We need the middle piece of a levelling rod for a palletizing robot. The rod runs above the forearm and keeps the wrist level.

At each end sits a cast steel fork, to which your piece is permanently joined. Each fork ends in a flat shoulder about 77 mm across, with a centring spigot 69.8 mm in diameter and 12 mm long. Taking one pivot axis as datum, the shoulders lie at 220 mm and 1,130 mm, and the far pivot at 1,350 mm. The forks are bored for their pins after joining.

The forks hold their pins on both sides, so the rod sees only force along its axis: 4 kN of pull standing, and up to 8 kN either way in a hard stop. It rides on the moving arm, so weight counts. Indoors, dusty, 0 to 45 °C. 400 a year.

The force is purely axial and small, so I want a light section that is stiff against buckling and fits the spigots. Round S355 tube, 76.1 × 3 mm, has a nominal bore of 70.1 mm, 0.3 mm more than the 69.8 mm spigots. Its outside stays just within the 77 mm shoulders.

The section is 689 mm², so 8 kN gives 12 MPa. Euler's buckling load over the 1,350 mm between pivots is about 520 kN, so the steel would yield first, at 245 kN. Strength would allow a thinner wall, but 3 mm is easier to weld to a heavy casting without burning through, and the tube still weighs only 4.9 kg.

The length is 1,130 − 220 = 910 mm, shoulder to shoulder. Both ends are sawn square. Stock tube may be 1% off in diameter and 10% in wall, so its bore can be as small as 68.7 mm, and welded tube has a seam bead inside; either would keep it off the spigots. Where an end is tighter than 70.1 mm, it is bored out to that size, 15 mm deep. The spigots then centre the tube for welding, and the pivot distance is set later, when the forks are bored.

The model, in CadQuery:

```python
"""Front tube, along X. x = 0 is its end on the first fork's shoulder, 220 mm from the datum pivot."""

import cadquery as cq

FOREARM = 1350
FRONT_TUBE, FRONT_WALL, FORK_NECK = 76.1, 3, 220
d = FRONT_TUBE
wall = FRONT_WALL
long = FOREARM - 2 * FORK_NECK

result = (
    cq.Workplane("YZ")
    .circle(d / 2)
    .circle(d / 2 - wall)
    .extrude(long)
)
```
